We need a seal between a hard screw cap and the glass rim of a laboratory flask, 60,000 a year.

Take the neck's axis and rim as datum. The rim runs from 17.9 to 21.5 mm in diameter, with rounded edges, and is slightly wavy. The cap can sit 0.2 mm off the axis. Its roof is flat over 22.2 mm, and the seal has to enter past thread crests that leave an opening of 22.04 mm. The thread's pitch is 3.175 mm. A film of steam-proof cement on the roof holds the seal in the cap.

Closing the cap presses the seal onto the rim with up to 410 N. The torque should rise over less than a quarter of a turn, and the seal must spring back on opening. No sample may reach the cap's roof. Samples are water-based, or contain ethanol or dilute bleach, and the seal is steamed at 121 °C while off the rim.

Covering the whole mouth keeps the sample off the roof, so the seal is a full disc and not a ring. EPDM rubber suits the steam, water, ethanol and dilute bleach, and is soft enough to follow a wavy rim.

At 22 mm across, the disc just passes the 22.04 mm opening, and the crests then centre it. They don't keep it in the cap; the cement on the roof does. With the cap 0.2 mm off the axis and the disc 0.02 mm off in the cap, its edge is still at a radius of 10.78 mm, beyond the rim's 10.75.

The thickness is 2 mm. A squeeze of 0.4 mm is then 20%, and takes 45 degrees of turn. That this squeeze comes at a comfortable hand torque is still to be tested. Both faces are plain, so the disc is simply blanked from sheet with a steel-rule die, and either side can face the rim.

CAD program (build123d, mm):

```python
"""Liner, unsqueezed. Z = 0 is the face towards the rim; with the cap closed it lies 0.4 mm below the rim."""

from build123d import *

LINER_D, LINER_T = 22, 2  # it just passes the crests of the cap's thread, which centre it

with BuildPart() as liner:
    with BuildSketch():
        Circle(LINER_D / 2)
    extrude(amount=LINER_T)

result = liner.part
```
